This lid closes the electronics bay in the low deck of an indoor warehouse vehicle. From the step in front of the deck and the vehicle's centreline, the opening runs from 22 to 220 mm back and 215 mm to each side. Four M5 nuts are pressed into the deck, 25 and 208 mm back and 229 mm to each side. A switch box stands on the deck from 227 mm back, a cable duct from 243 mm to the left, and the rim of a cable slot from 248 mm to the right. Lanes pass overhead, so the lid is lifted about 50 mm and drawn out sideways. A fitter may lean a hand on it with 200 N. Twenty are made a year.

A flat plate slides out under the lanes where a lid with turned-down edges would need more lift, so there are no bends. It is laser-cut from 3.04 mm 5052 sheet and powder coated, and weighs about 0.9 kg.

At 482 x 221 mm it laps the deck by 26 mm at the sides, 18 mm in front and 5 mm behind. The back lap is short because the switch box stands only 2 mm further on. The duct on the left is also 2 mm away.

Four 5.5 mm holes for M5 screws sit in the wide side laps, 229 mm from the centreline. Under a 200 N hand in the middle the plate gives about 0.7 mm, taken as simply supported round the opening. The corners are rounded to 5 mm for the hands that carry it.

CAD program (CadQuery, mm):

```python
"""Control cover. x runs from the centreline, y to the rear from the vehicle's front face, 820 ahead of the step, and z up from the deck."""

import cadquery as cq

T_PLATE = 3.04
CLEAR = {3: 3.4, 4: 4.5, 5: 5.5, 6: 6.6, 8: 9, 10: 10.5, 12: 13.5}  # clearance holes, by thread
COVER_HALF = 241
COVER_SCREW_X = 229
COVERS_Y = ((824, 1045), (1129, 1665))
COVER_SCREWS = ([(s * COVER_SCREW_X, y) for s in (-1, 1) for y in (845, 1028)],
                [(s * x, y) for s in (-1, 1) for x, ys in ((COVER_SCREW_X, (1150, 1397, 1644)), (14, (1138, 1656))) for y in ys])

front, back = COVERS_Y[0]

result = (
    cq.Workplane("XY")
    .center(0, (front + back) / 2)
    .rect(2 * COVER_HALF, back - front)
    .extrude(T_PLATE)
    .edges("|Z")
    .fillet(5)
    .cut(cq.Workplane("XY").pushPoints(COVER_SCREWS[0]).circle(CLEAR[5] / 2).extrude(T_PLATE))
)
```
